On top of our drone's mast sits a satellite receiver with a built-in compass. It is a 60 mm puck of 37 g, its underside flat over the middle 50 mm and without screw holes. The mast is an upright laminate tube, 6 mm outside, cut square and plain at the end.

Join the two so that the puck sits level and does not turn, since its heading is the aircraft's heading. Nothing magnetic may come near the compass. The cable leaves at the puck's rim and bends down toward the mast, so keep the space under the rim open. Hard landings reach 2 g, and the rotors shake it all the time. One per aircraft, 200 a year.

The compass rules out steel, so this is 6061-T6. Every surface is round about one axis, which makes it a quick turned part and keeps the top face square to the bore.

The top is a disc of 26 mm, 2 mm thick. It offers about 530 mm² for double-sided tape, ample for 37 g, and leaves the outer 17 mm of the puck's underside free for the cable.

Below it a 10 mm boss makes the part 14 mm high. Its 6.1 mm bore leaves a thin film for adhesive round the mast and is 10 mm deep, enough to hold the puck upright. The bore stops 4 mm under the top, so the tape lies on an unbroken face. A 1 mm round where disc meets boss takes the sharp corner out of the place that vibration bends most.

The part in CadQuery (millimetres):

```python
"""Antenna seat. The top face lies on z = 0."""

import cadquery as cq

LEAD_IN = 0.5
BOND = 0.1
MAST_D = 6
SEAT_D = 26
SEAT_T = 2
SEAT_BOSS = (10, 14)
SEAT_BLEND = 1


def socket(d, depth, lead=LEAD_IN):
    """The room of a bore with its lead-in: mouth on z = 0, floor at -depth."""
    return (
        cq.Workplane("XZ")
        .polyline([(0, 0), (0, -depth), (d / 2, -depth), (d / 2, -lead), (d / 2 + lead, 0)])
        .close()
        .revolve(360, (0, 0, 0), (0, 1, 0))
    )


seat = (
    cq.Workplane("XZ")
    .moveTo(0, 0)
    .lineTo(SEAT_D / 2, 0)
    .lineTo(SEAT_D / 2, -SEAT_T)
    .lineTo(SEAT_BOSS[0] / 2 + SEAT_BLEND, -SEAT_T)
    .tangentArcPoint((SEAT_BOSS[0] / 2, -SEAT_T - SEAT_BLEND), relative=False)
    .lineTo(SEAT_BOSS[0] / 2, -SEAT_BOSS[1])
    .lineTo(0, -SEAT_BOSS[1])
    .close()
    .revolve(360, (0, 0, 0), (0, 1, 0))
    .cut(
        socket(MAST_D + BOND, SEAT_BOSS[1] - 2 * SEAT_T)
        .rotate((0, 0, 0), (1, 0, 0), 180)
        .translate((0, 0, -SEAT_BOSS[1]))
    )
)

result = seat
```
